Design the fixed foot of a welding robot arm; 400 a year. It carries the first reducer and lets the cables in. Datum: the mounting face on the first axis, y forward, millimetres. Below is a steel plate, 310 x 290, with M16 threads at (±120, ±100) and 10 mm dowels at (±122, 72.5). The reducer's carrier lands 150 up, with a 108 spigot, eight M10 on a 132 circle, a 10 mm dowel at (-66, 0) and a grease port at (0, 66). The reducer's case, 181 across, turns from 6 above that face; its flange, 222 across, turns from 24 above, and eight M8 screw heads on a 204 circle hang from the flange to 16 above. A connector box bolts on at y = -137, and an end-stop block sits 165 up, behind the axis. Two 19 mm cable runs and four motor leads pass from the box up through the centre. The foot bears 150 kg, 1,100 N m of tilting and 1,280 N m of twist at peak.

The piece is a stiff drum with a foot, a hollow inside and a side opening, so I sand-cast it in grey iron. One core forms the room and its 124 x 80 mm rear window, and a small core lies under each side pad. Weight here loads no joint, so walls of about 20 mm round the room are welcome.

The foot is 300 x 270 and 24 high. Underneath, only its pads are milled, the rest standing 4 mm clear, so it cannot rock. At peak twist each M16 sees 1,280 / (4 × 0.156 m) = 2.1 kN, which clamping friction holds; the dowels locate.

The carrier's floor is 17 mm thick under the screw heads, which go in from below. A 215 mm recess above it clears the turning case by 17 mm. The closest gap is at the rim, which stands 15 mm above the floor and stays 1 mm below the flange's screw heads. A drilled way from the front takes grease to the carrier's port, inside an O-ring groove. The window's sill has two M5 threads for a hose clamp, and M12 threads in the side pads take lifting eyes. These lift the foot alone: a whole robot has its weight far above them, and they stand only 50 mm apart fore and aft, so it would tip over. It must be slung from above its centre of gravity.

CAD program (build123d, mm):

```python
"""Base."""

import math
from collections import namedtuple
from functools import cache
from build123d import *
from build123d import topo_explore_connected_faces

def polar(r, angle, centre=(0, 0)):
    return (centre[0] + r * math.cos(math.radians(angle)), centre[1] + r * math.sin(math.radians(angle)))


def ring(d, count, first=0, centre=(0, 0)):
    """Even places on a bolt circle."""
    return [polar(d / 2, first + 360 * k / count, centre) for k in range(count)]


def grid(us, vs):
    return [(u, v) for v in vs for u in us]


def oblong(u0, u1, v0, v1, r):
    """An outline is a list of circles (u, v, radius) with a belt drawn anticlockwise round them; a negative radius is a hollow."""
    return [(u1 - r, v0 + r, r), (u1 - r, v1 - r, r), (u0 + r, v1 - r, r), (u0 + r, v0 + r, r)]


def cornered(points):
    """The outline of a polygon given anticlockwise as (u, v, corner radius)."""
    circles = []
    for before, (u, v, r), after in zip(points[-1:] + points[:-1], points, points[1:] + points[:1]):
        a, b = (Vector(p[0] - u, p[1] - v).normalized() for p in (before, after))
        centre = Vector(u, v) + (a + b) * (r / abs(a.cross(b).Z))
        circles.append((centre.X, centre.Y, math.copysign(r, b.cross(a).Z)))
    return circles


def flipped(outline):
    return [(-u, v, r) for u, v, r in reversed(outline)]


DRAFT = 1.5
STOCK = 3
BLEND = 4
LEAD_IN = 0.5
PITCH = {3: 0.5, 4: 0.7, 5: 0.8, 6: 1, 8: 1.25, 10: 1.5, 12: 1.75, 16: 2}
CLEAR = {3: 3.4, 4: 4.5, 5: 5.5, 6: 6.6, 8: 9, 10: 11, 12: 13.5, 16: 18}
CORD, GLAND_DEPTH, GLAND_W = 2, 1.5, 3  # an O-ring is squeezed by a quarter and fills 70% of its groove
Cycloidal = namedtuple("Cycloidal", "size flange_d body_d rear flange out pilot case_pcd case_n case_m out_pcd out_n out_m bore input_d crank_pcd crank_d ratio kg dowel")
J1_REDUCER = Cycloidal("50 hollow", 222, 182, 26, 20, 44, 150, 204, 8, 8, 132, 8, 10, 52, 66, 116, 18, 32.54, 15, 10)
J4_REDUCER = Cycloidal("10 hollow", 147, 116, 27, 15, 38, 92, 134, 8, 6, 76, 6, 8, 37, 52, 78, 10, 27, 4.6, 6)
StrainWave = namedtuple("StrainWave", "size flange_d flange out_d out case_pcd case_n case_m out_pcd out_n out_m shaft bore tail ratio kg dowel")
J5_REDUCER = StrainWave(20, 90, 14, 70, 22, 84, 12, 3, 62, 8, 4, 30, 21, 28, 80, 1.4, 4)
J6_REDUCER = StrainWave(25, 110, 14, 92, 25, 102, 12, 4, 77, 12, 6, 38, 29, 34, 80, 2.1, 4)
LINK_PINNED = (J5_REDUCER, J6_REDUCER)
LINK_DOWEL_L = 10
LINK_DOWEL_PROUD = 3.5
LINK_DOWEL_GRIP = 0.01
CARRIER_PORTS, PORT_SEAL = {J1_REDUCER: (6, polar(66, -90)), J4_REDUCER: (4, polar(38, 229))}, 8
J1_PORT, J4_PORT = ((u, -v) for d, (u, v) in CARRIER_PORTS.values())
BASE_W, BASE_L, BASE_FOOT, BASE_R, BASE_H, BASE_WALL = 300, 270, 24, 122, 165, 18
BASE_BOLTS, BASE_DOWELS, BASE_JACKS = grid((-120, 120), (-100, 100)), grid((-122, 122), (72.5,)), grid((-135, 135), (25,))
BASE_SEAT, BASE_FLOOR, BASE_CEILING, BASE_OPENING, BASE_RECESS = 22, 150, 133, 108, 215
BASE_DRAINS = [at for k, at in enumerate(ring(170, 8)) if k != 2]  # none over the grease way
J1_INLET, J1_INLET_FACE = (0, 141), 120
BASE_PAD, BASE_PAD_HOLES, POINTER_SCREW = oblong(-38, 38, 121, 159, 5), grid((-25, 25), (139,)), [(0, 152)]
NECK_W, NECK_FACE, NECK_SILL = 190, -137, 42
NECK_WINDOW = oblong(-62, 62, NECK_SILL, 122, 15)
BOX_SCREWS = grid((-78, 78), (45, 135))
STOP_SCREWS, STOP_DOWELS = grid((-39, 39), (-126,)), grid((-21, 21), (-123,))  # the dowels take the blow, the screws its moment
BASE_EARTH = (76, 90)
BASE_CLAMP_AT, SILL_THREAD = (-22, -116), 12  # a clamp on the window's sill keeps J1's twist of the welding hose off its lug; its threads are cut from below
CLAMP_SCREWS = grid((-16, 16), (0,))
BASE_CLAMP_SCREWS = [(BASE_CLAMP_AT[0] + u, BASE_CLAMP_AT[1]) for u, v in CLAMP_SCREWS]
PLANES = {"X": Plane.YZ, "Y": Plane.XZ, "Z": Plane.XY}


def along(way):
    return Vector(*(float(way[0] + "1") * (axis == way[1]) for axis in "XYZ"))


def point(way, level, at):
    return PLANES[way[-1]].from_local_coords(at) + along("+" + way[-1]) * level


def across(way, level):
    return PLANES[way[-1]].offset(-level if way[-1] == "Y" else level)


def facing(way, level, at=(0, 0), turn=0):
    """The place whose z looks that way."""
    return Plane(point(way, level, at), PLANES[way[1]].x_dir, along(way)).location * Rot(0, 0, turn)


def tangents(outline, grow=0):
    """For each circle of an outline: where the belt meets it, where it leaves, its centre and its radius."""
    circles = [(Vector(u, v), r + grow) for u, v, r in outline]
    normals = []
    for (a, ra), (b, rb) in zip(circles, circles[1:] + circles[:1]):
        run, lean = (b - a).normalized(), (ra - rb) / (b - a).length
        normals.append(run * lean + Vector(run.Y, -run.X) * math.sqrt(1 - lean**2))
    return [(c + normals[k - 1] * r, c + normals[k] * r, c, r) for k, (c, r) in enumerate(circles)]


def sketch(outline, way="Z", level=0, grow=0):
    if len(outline) == 1:
        return across(way, level) * Pos(*outline[0][:2]) * Face(Wire.make_circle(outline[0][2] + grow))
    turns, edges = tangents(outline, grow), []
    for (meet, leave, centre, r), after in zip(turns, turns[1:] + turns[:1]):
        edges += [Edge.make_tangent_arc(meet, Vector(centre.Y - meet.Y, meet.X - centre.X) * r, leave), Edge.make_line(leave, after[0])]
    return across(way, level) * Face(Wire(edges))


def polygon(points, plane=Plane.XY):
    return plane * Face(Wire.make_polygon(points))


def tapered(outline, way, start, end, edge=0, draft=DRAFT, grow=0):
    """Leans in from start to end, where its edge is rounded."""
    lean = abs(end - start) * math.tan(math.radians(draft))
    solid = Solid.make_loft([sketch(outline, way, start, grow).outer_wire(), sketch(outline, way, end, grow - lean).outer_wire()], ruled=True)
    return solid.fillet(edge, solid.faces().sort_by(Axis((0, 0, 0), along("+" + way[-1]) * (end - start)))[-1].edges()) if edge else solid


def turned(profile, place=Location()):
    """A profile of (radius, z), revolved about the z of a place."""
    return Solid.revolve(polygon(profile, Plane.XZ), 360, Axis.Z).moved(place)


def rounded(profile, place=Location()):
    """The same from (radius, z, corner radius)."""
    face = polygon([p[:2] for p in profile], Plane.XZ)
    for r, z, corner in profile:
        face = face.fillet_2d(corner, [face.vertices().sort_by_distance((r, 0, z))[0]]) if corner else face
    return Solid.revolve(face, 360, Axis.Z).moved(place)


def blended(part, r, *places):
    """Rounds the runs of inside corners that pass nearest these places."""
    def hollow(edge):
        normals = [Face(face).normal_at(edge @ 0.5) for face in topo_explore_connected_faces(edge, part)]
        return edge.length > 1 and normals[0].dot(normals[-1]) < 0.9 and part.is_inside(edge @ 0.5 + (normals[0] - normals[-1]).normalized() * 0.3)

    corners = part.edges().filter_by(hollow)
    run = [corners.sort_by_distance(place)[0] for place in places]
    for edge in run:
        run += [other for other in corners if other not in run and any((edge @ a - other @ b).length < 0.01 for a in (0, 1) for b in (0, 1))]
    return part.fillet(r, run)


def sleeve(inner, outer, low, high):
    return [(inner / 2, low), (outer / 2, low), (outer / 2, high), (inner / 2, high)]


Cut = namedtuple("Cut", "kind name way level at size depth over cored lead run_out", defaults=[0])


def faced(name, way, level, outline, over=STOCK + 2):
    return Cut("face", name, way, level, outline, 0, 0, over, 0, 0)


def bored(name, way, level, d, depth, at=((0, 0),), over=0, cored=0, lead=LEAD_IN):
    """cored: the diameter that is open already."""
    return Cut("bore", name, way, level, list(at), d, depth, over, cored, lead if depth > 2 * lead else 0)


def grooved(name, way, level, bore, at):
    """The groove in a face for an O-ring of that bore."""
    return Cut("groove", name, way, level, [at], bore + CORD, GLAND_DEPTH, 0, 0, 0)


def spotted(name, way, level, d, at, over=STOCK + 2):
    return Cut("spot", name, way, level, list(at), d, 0, over, 0, 0)


def drilled(name, way, level, d, depth, at, over=0):
    return Cut("drill", name, way, level, list(at), d, depth, over, 0, 0)


def reamed(name, way, level, d, depth, at, over=0):
    return Cut("ream", name, way, level, list(at), d, depth, over, 0, 0)


def tapped(name, way, level, m, depth, at, over=0, run_out=0):
    """run_out: how far a flat drill goes past the thread, for a bottoming tap, where the usual drill would go too far."""
    return Cut("tap", name, way, level, list(at), m, depth, over, 0, 0, run_out)


def dowel_at(reducer, centre=(0, 0)):
    """The dowel that clocks a link on a reducer's output stands between two of its screws."""
    return polar(reducer.out_pcd / 2, 165 if reducer is J6_REDUCER else 180, centre)


def dowelled(reducer, way, level, at):
    d, depth = (reducer.dowel - LINK_DOWEL_GRIP, LINK_DOWEL_L - LINK_DOWEL_PROUD) if reducer in LINK_PINNED else (reducer.dowel, reducer.dowel + 1)
    return reamed("output dowel", way, level, d, depth, [at])


def core_hole(cut):
    """Diameter and depth of the drilled hole under a thread or a reamed hole."""
    return (round(cut.size - PITCH[cut.size] + 0.01, 1), cut.depth + (cut.run_out or 2 * PITCH[cut.size] + 0.5)) if cut.kind == "tap" else (round(cut.size - 0.2, 1), cut.depth + 1)


def machine(cuts):
    """Takes the cuts off the piece that is being built."""
    for cut in cuts:
        out, r, top = float(cut.way[0] + "1"), cut.size / 2, cut.over + 0.01
        if cut.kind in ("face", "pocket"):
            extrude(sketch(cut.at, cut.way, cut.level - out * cut.depth), cut.depth + cut.over, along(cut.way), mode=Mode.SUBTRACT)
            continue
        if cut.kind == "route":
            outer, inner = (sketch(cut.at, cut.way, cut.level, side * GLAND_W / 2) for side in (1, -1))
            extrude(outer - inner, cut.depth, -along(cut.way), mode=Mode.SUBTRACT)
            continue
        mouth = [(r + cut.lead, 0), (r, -cut.lead)] if cut.lead else []
        profile = [(0, top), (r + cut.lead, top), *mouth, (r, -cut.depth)]
        if cut.kind in ("tap", "ream"):
            d, depth = core_hole(cut)
            profile += [(d / 2, -cut.depth), (d / 2, -depth)]
        profile = sleeve(cut.size - GLAND_W, cut.size + GLAND_W, -cut.depth, top) if cut.kind == "groove" else [*profile, (0, profile[-1][1])]
        add([turned(profile, facing(cut.way, cut.level, at)) for at in cut.at], mode=Mode.SUBTRACT)


@cache
def base_outside():
    """Drawn upward from the underside of its foot."""
    half_w, half_l, relief = BASE_W / 2, BASE_L / 2, 4
    foot = cornered([(half_w, -half_l, 10), (half_w, half_l, 40), (-half_w, half_l, 40), (-half_w, -half_l, 10)])
    feet = [cornered([(100, -half_l, 4), (half_w, -half_l, 10), (half_w, -84, 4), (100, -84, 8)]), cornered([(100, 86, 6), (116, 60, 6), (half_w, 60, 4), (half_w, half_l, 40), (100, half_l, 4)])]
    with BuildPart() as p:
        add(tapered([(0, 0, BASE_R + 2)], "Z", relief, BASE_H + STOCK, 7, 1.2))
        add(tapered(oblong(-NECK_W / 2, NECK_W / 2, NECK_FACE - 6, -20, 12), "Z", relief, BASE_H + STOCK, 7, 1.2))
        add(tapered(foot, "Z", relief, BASE_FOOT, 5))
        add([tapered(outline, "Z", relief, -STOCK, draft=5, grow=-0.5) for pad in feet for outline in (pad, flipped(pad))])
        add([tapered(BASE_PAD, "X", side * 110, side * (half_w + STOCK), 2) for side in (-1, 1)])
        add(tapered([(0, 0, BASE_RECESS / 2 - 4)], "Z", BASE_H + STOCK, BASE_FLOOR + STOCK, 3, 3), mode=Mode.SUBTRACT)
    return blended(p.part, BLEND, (0, BASE_R, BASE_FOOT), *((side * BASE_R, 0, BASE_PAD[0][1]) for side in (-1, 1)))


@cache
def base_room():
    r, low = BASE_R - BASE_WALL, BASE_CEILING - STOCK
    with BuildPart() as p:
        add(rounded([(0, -10, 0), (r, -10, 0), (r - 2, low, 12), (BASE_OPENING / 2 - 4, low, 0), (BASE_OPENING / 2 - 4, BASE_H + 10, 0), (0, BASE_H + 10, 0)]))
        extrude(sketch(NECK_WINDOW, "Y", 0), 150, (0, -1, 0))
    return p.part


BASE_CUTS = [
    drilled("drains", "+Z", BASE_FLOOR + STOCK, 9, BASE_FLOOR - BASE_CEILING + 2 * STOCK + 1, BASE_DRAINS),
    *(faced("feet", "-Z", 0, oblong(x - 27, x + 27, -BASE_L / 2 - 2, BASE_L / 2 + 2, 2)) for x in (25 - BASE_W / 2, BASE_W / 2 - 25)),
    reamed("dowel holes", "-Z", 0, 10, BASE_FOOT + 1, BASE_DOWELS),
    tapped("jacking threads", "-Z", 0, 12, BASE_FOOT + 1, BASE_JACKS, over=0),
    spotted("seats of the carrier screws", "-Z", BASE_CEILING, 20, ring(J1_REDUCER.out_pcd, J1_REDUCER.out_n, 22.5)),
    spotted("way for the tap", "-Z", NECK_SILL - SILL_THREAD, 10, BASE_CLAMP_SCREWS, over=NECK_SILL - SILL_THREAD),
    tapped("hose clamp screws", "-Z", NECK_SILL - SILL_THREAD, 5, SILL_THREAD + 1, BASE_CLAMP_SCREWS),
    faced("top rim", "+Z", BASE_H, oblong(-BASE_R - 2, BASE_R + 2, NECK_FACE - 8, BASE_R + 2, 2), over=7),
    bored("recess for the reducer", "+Z", BASE_H, BASE_RECESS, BASE_H - BASE_FLOOR, cored=BASE_OPENING - 8),
    bored("pilot for the carrier", "+Z", BASE_FLOOR, BASE_OPENING, BASE_FLOOR - BASE_CEILING + 4, cored=BASE_OPENING - 8),
    drilled("carrier screws", "+Z", BASE_FLOOR, CLEAR[10], BASE_FLOOR - BASE_CEILING + 1, ring(J1_REDUCER.out_pcd, J1_REDUCER.out_n, 22.5)),
    dowelled(J1_REDUCER, "+Z", BASE_FLOOR, dowel_at(J1_REDUCER)),
    drilled("grease port under the carrier", "+Z", BASE_FLOOR, 5, BASE_FLOOR - J1_INLET[1], [J1_PORT]),
    grooved("O-ring round the grease port", "+Z", BASE_FLOOR, PORT_SEAL, J1_PORT),
    spotted("grease plug's seat", "+Y", J1_INLET_FACE, 14, [J1_INLET], over=3),
    drilled("grease way", "+Y", J1_INLET_FACE, 6.8, J1_INLET_FACE - J1_PORT[1] + 4, [J1_INLET]),
    tapped("grease inlet", "+Y", J1_INLET_FACE, 8, 11, [J1_INLET]),
    spotted("bolt seats", "+Z", BASE_SEAT, 33, BASE_BOLTS),
    spotted("bolt holes", "+Z", -0.5, CLEAR[16], BASE_BOLTS, over=BASE_SEAT + 0.5),
    tapped("stop block screws", "+Z", BASE_H, 10, 23, STOP_SCREWS),
    reamed("stop block dowels", "+Z", BASE_H, 10, 16, STOP_DOWELS),
    faced("face for the connector box", "-Y", NECK_FACE, oblong(-NECK_W / 2 - 2, NECK_W / 2 + 2, -4, BASE_H + 4, 2), over=8),
    tapped("box and earth screws", "-Y", NECK_FACE, 6, 12, [*BOX_SCREWS, BASE_EARTH]),
    *(cut for way, x in (("-X", -BASE_W / 2), ("+X", BASE_W / 2)) for cut in (faced("side pad", way, x, oblong(-40, 40, 119, 161, 2)), tapped("lifting threads", way, x, 12, 18, BASE_PAD_HOLES))),
    tapped("pointer screw", "-X", -BASE_W / 2, 5, 10, POINTER_SCREW),
]

with BuildPart() as p:
    add(base_outside())
    add(base_room(), mode=Mode.SUBTRACT)
    machine(BASE_CUTS)

result = p.part
```
